The thumb of a robotic hand is rolled by a small pinion on a gearmotor's shaft. The tooth force would bend that shaft, so its free end needs a bearing. Datum: pinion axis, and the face to which this part is screwed.

- Bearing: 6 × 13 × 5 mm, near side 7 mm from the face. The shaft ends at 13 mm.
- Pinion: 22 mm over its tips, up to 6.6 mm from the face, then a 9.6 mm nose up to 6.9 mm.
- Two M3 threads in the face, 14.5 mm either side of the axis, level with it.
- The mating gear comes in from above, down to 9 mm over the axis; that side must stay open.
- A turning flange passes 12 mm above the axis, 9 to 13 mm from the face.
- Below, the hand's shell slopes up at 44° as it leaves the face; 13 mm from the face its wall is 8.05 mm under the axis.
- Tooth force up to 450 N, when the brake holds.
- The shaft must be free to set the bearing's position at assembly.
- 40 a year.

The bearing has to stand beyond the pinion, with the top open for the mating gear. A bridge on two legs does this: 7 mm of leg, then 6 mm of body around the bearing.

A 23.2 mm bore between the legs clears the pinion's tips by 0.6 mm. The bearing's seat is 12.99 mm, a light press, and a 1 mm lip with an 11 mm hole stops the outer ring alone and lets the shaft through. The wall round the seat has an 8 mm radius, so it stays 4 mm below the turning flange. Straight flanks run from it to feet of 3.75 mm radius. A 1 mm chamfer round the outer end keeps it 0.7 mm off the shell's sloping wall; a sharp edge would all but touch.

The screw holes are 3.4 mm. The shaft centres the bridge first, and then the M3 screws clamp it. I mill it from 6061, with legs, outline and seat in one set-up so that the seat stands square to the feet.

The part in build123d (millimetres):

```python
"""Pinion bridge."""

import functools
import math
from build123d import *

PINION_BEARING = (6, 13, 5)
WORM_SEAT_PRESS = 0.01
ROLL_MODULE = 1
PINION_TEETH = 20
BRIDGE_T, BRIDGE_LEG, BRIDGE_R, BRIDGE_FOOT_R, BRIDGE_Y, BRIDGE_EDGE = 6, 7, 8, 3.75, 14.5, 1  # it carries the pinion's outer bearing
BASE_AT = (Align.CENTER, Align.CENTER, Align.MIN)
SIDES = (1, -1)


def polar(r, angle, about=(0, 0)):
    """A point (x, y) at radius r from a centre; the angle runs from y toward x."""
    return (about[0] + r * math.sin(math.radians(angle)), about[1] + r * math.cos(math.radians(angle)))


def mirrored(points):
    """Each point with its twin on the other side of the first coordinate."""
    return [(s * a, b) for a, b in points for s in SIDES]


@functools.cache
def turned(*profile):
    """A piece revolved about z from corners (radius, z)."""
    with BuildPart() as piece:
        with BuildSketch(Plane.XZ):
            Polygon(*profile, align=None)
        revolve(axis=Axis.Z)
    return piece.part


def seat_cutter(bearing, oversize, depth, thickness):
    """A bearing's seat along z, with a lead-in and a lip that stops the outer ring alone."""
    seat, lip = (bearing[1] + oversize) / 2, bearing[1] / 2 - 1
    return turned((0, 0), (seat + 0.3, 0), (seat, 0.3), (seat, depth), (lip, depth), (lip, thickness), (0, thickness))


def bridge_outline():
    lean = 90 - math.degrees(math.acos((BRIDGE_R - BRIDGE_FOOT_R) / BRIDGE_Y))  # of the tangents from the seat's wall to the feet
    wall, foot = polar(BRIDGE_R, lean), polar(BRIDGE_FOOT_R, lean, (BRIDGE_Y, 0))
    with BuildSketch() as outline:
        Circle(BRIDGE_R)
        with Locations(*mirrored([(BRIDGE_Y, 0)])):
            Circle(BRIDGE_FOOT_R)
        for s in SIDES:
            Polygon(*[(s * x, s * y) for x, y in ((wall[0], -wall[1]), (foot[0], -foot[1]), foot, wall)], align=None)
    return outline.sketch


BRIDGE_ROOM = ROLL_MODULE * (PINION_TEETH + 2) + 1.2  # between its legs

with BuildPart() as bridge:
    extrude(bridge_outline(), amount=BRIDGE_LEG + BRIDGE_T, dir=(0, 0, 1))
    chamfer(bridge.edges().group_by(Axis.Z)[-1], BRIDGE_EDGE)
    Cylinder(BRIDGE_ROOM / 2, BRIDGE_LEG, align=BASE_AT, mode=Mode.SUBTRACT)
    add(Pos(0, 0, BRIDGE_LEG) * seat_cutter(PINION_BEARING, -WORM_SEAT_PRESS, PINION_BEARING[2], BRIDGE_T), mode=Mode.SUBTRACT)
    with Locations(*mirrored([(BRIDGE_Y, 0)])):
        Hole(3.4 / 2)

result = bridge.part
```
